- Job: close the back of the round hub just below a ceiling robot's base, where the first joint's reducer would otherwise show.
- Datum: the joint's vertical axis at the ceiling face; z up, y toward the rear, mm.
- Casting: hub of radius 91, cut away above z = -231.2 and behind y = 66.8; that edge leans forward 3% as it rises. Two M4 tapped posts at x ±78, y 83, with faces at z -229.
- Inside: a fixed ring of radius 85, up to z -188.
- Above: the base's rim, radius 91, at z -166.5. It is already in place, and the hub turns ±180° under it.
- Behind: the next cover begins at y 100.4. Its shoulders are at z -203, with an arch of radius 70 about z -252 between them. It is fitted afterwards, on M4 posts of the casting; the first two stand at x ±73, y 119, with faces at z -228.
- No load but its own weight and handling. Dry factory.
- 400 a year.

The base hangs over this cover, so it cannot drop in from above. It is a short saddle that slides in from the rear before the next cover closes the space. Its screw bosses end at z -229, 1 mm below the faces of the next cover's first posts, so it passes over them held 8 mm high, comes down 24 mm behind its place, and slides the rest of the way level, under the rim.

I mould it in PC-ABS V0 with a 2.5 mm wall, because it has to join a round hub to an arched roof in one piece. The round wall continues the hub at radius 91 and narrows to 90 at the top. It stops at z -167.5, 1 mm below the base's rim, and is open there. Inside it clears the fixed ring by nearly 3 mm.

The rear edge stops near y 99.5, for a seam that widens from about 0.6 mm at the top of the arch to 1.6 at the foot. The front edge leans 3%, as the casting's does.

The two M4 screws stand close to the flanks, so their 12 mm pockets open sideways. The holes are 4.8 mm, which takes up casting and moulding error.

The model, in CadQuery:

```python
"""Neck cover."""

import math
import cadquery as cq

J2_DROP = 802
COVER_WALL = 2.5
DRAFT = 1.2  # unmachined faces lean from the parting
LEAN = math.tan(math.radians(DRAFT))
COVER_CLEAR = 4.8
DRUM_R = 91
CRANK_RIM = -167.5
CAP_END = 66
CRANK_IN = 220
CRANK_OUT = 340
CRANK_WAIST, WAIST_Z = 77, -610
NECK_COVER_END, SEAM_Z = 100, -230
CRANK_ROWS = [(0, -203, 0, -302, 90.5, 29), (31, -203, 27, -302, 90.5, 29), (63, -203, 54, -302, 90, 29), (97, -203, 79, -302, 89, 29),
              (132, -203, 103, -304, 87, 29), (167, -208, 126, -311, 85, 27), (203, -221, 149, -319, 83, 25), (240, -235, 171, -327, 81, 23),
              (277, -249, 190, -334, 80, 23), (309, -267, 205, -342, 79.5, 23), (330, -296, 214, -354, 79.5, 23), (338, -332, 219, -371, 80, 23),
              *((CRANK_OUT, outer, CRANK_IN, inner, half, 23) for outer, inner, half in ((-372, -394, 80), (-416, -426, 79.5), (-462, -464, 78.5))),
              *((CRANK_OUT, z, CRANK_IN, z, half, 23) for z, half in ((-510, 77.5), (-560, CRANK_WAIST), (WAIST_Z, CRANK_WAIST), (-658, 78), (-706, 81), (-754, 86.5), (-J2_DROP, 90)))]
CRANK_CORNER = 24


def outline(plane, corners):
    """A closed wire through corners (a, b) or (a, b, radius) on the plane; the first corner is sharp."""
    wire = cq.Workplane(plane).moveTo(*corners[0])
    at = cq.Vector(*corners[0])
    for before, here, after in zip(corners, corners[1:], [*corners[2:], corners[0]]):
        p, r = cq.Vector(*here[:2]), here[2] if len(here) > 2 else 0
        if not r:
            wire, at = wire.lineTo(p.x, p.y), p
            continue
        u = (cq.Vector(*before[:2]) - p).normalized()
        v = (cq.Vector(*after[:2]) - p).normalized()
        half = math.acos(u.dot(v)) / 2
        start, end = p + u * (r / math.tan(half)), p + v * (r / math.tan(half))
        middle = p + (u + v).normalized() * (r / math.sin(half) - r)
        if (start - at).Length > 1e-5:
            wire = wire.lineTo(start.x, start.y)
        wire, at = wire.threePointArc((middle.x, middle.y), (end.x, end.y)), end
    return wire.close().val()


POCKET_D, POCKET_DEEP, BOSS_WALL = 12, 110, 1.8
SPOT_X, SPOT_Y, SPOT_Z = 78, 83, -229


def pocket(side, d, z):
    """A drafted pocket from height z upward, open toward the side (1 or -1) of the cover."""
    def slot(r, level):
        plane = cq.Plane((side * SPOT_X, SPOT_Y, level), (side, 0, 0), (0, 0, 1))
        return outline(plane, [(40, -r), (40, r), (-r, r, r), (-r, -r, r)])

    grow = POCKET_DEEP * LEAN
    return cq.Workplane(obj=cq.Solid.makeLoft([slot(d / 2, z), slot(d / 2 + grow, z + POCKET_DEEP)], True))


def crank_section(row, inset):
    outer, inner, half, corner = cq.Vector(0, *row[:2]), cq.Vector(0, *row[2:4]), row[4] - inset, row[5] - inset
    way, deep = (outer - inner).normalized(), (outer - inner).Length - 2 * inset
    fall, slim = half * LEAN, half - (deep - 2 * corner) * LEAN
    corners = [(0, 0), (slim, fall, CRANK_CORNER - inset), (half + corner * LEAN, deep - fall, corner), (0, deep), (-half - corner * LEAN, deep - fall, corner), (-slim, fall, CRANK_CORNER - inset)]
    across = cq.Vector(1, 0, 0)
    return outline(cq.Plane(inner + way * inset, across, across.cross(way)), corners)


def crank_sweep(inset=0):
    return cq.Workplane(obj=cq.Solid.makeLoft([crank_section(row, inset) for row in CRANK_ROWS]))


SHUT, SPLIT = 0.03, 0.01  # slope of a cover's open end: against a casting, and against another cover


def top_skin(inset):
    """The crank's back, with the neck round the J1 reducer and the hump over the harness."""
    r = DRUM_R - inset
    neck = cq.Workplane(obj=cq.Solid.makeCone(r, r - 1, CRANK_RIM + 240, cq.Vector(0, 0, -240)))
    hump = cq.Workplane("XZ", origin=(0, 50, -252)).circle(70 - inset).extrude(-55)
    return crank_sweep(inset).union(neck, clean=False).union(hump, clean=False)


def split_region():
    """The neck cover's side of the seam between the neck cover and the upper cover."""
    y, top = NECK_COVER_END - 0.3, -100
    return (
        cq.Workplane("YZ")
        .polyline([
            (CAP_END + 2, SEAM_Z),
            (y + (SEAM_Z + 180) * SPLIT, SEAM_Z),
            (y + (top + 180) * SPLIT, top),
            (CAP_END + 2 - (top - SEAM_Z) * SHUT, top),
        ])
        .close()
        .extrude(150, both=True)
    )


outside = top_skin(0)
inside = top_skin(COVER_WALL)
for side in (1, -1):
    outside = outside.cut(pocket(side, POCKET_D, SPOT_Z + COVER_WALL))
    inside = inside.cut(pocket(side, POCKET_D + 2 * BOSS_WALL, SPOT_Z), clean=False)

holes = (
    cq.Workplane("XY", origin=(0, 0, SPOT_Z))
    .pushPoints([(SPOT_X, SPOT_Y), (-SPOT_X, SPOT_Y)])
    .circle(COVER_CLEAR / 2)
    .extrude(COVER_WALL + 1)
)

result = outside.cut(holes).cut(inside, clean=False).intersect(split_region(), clean=False)
```
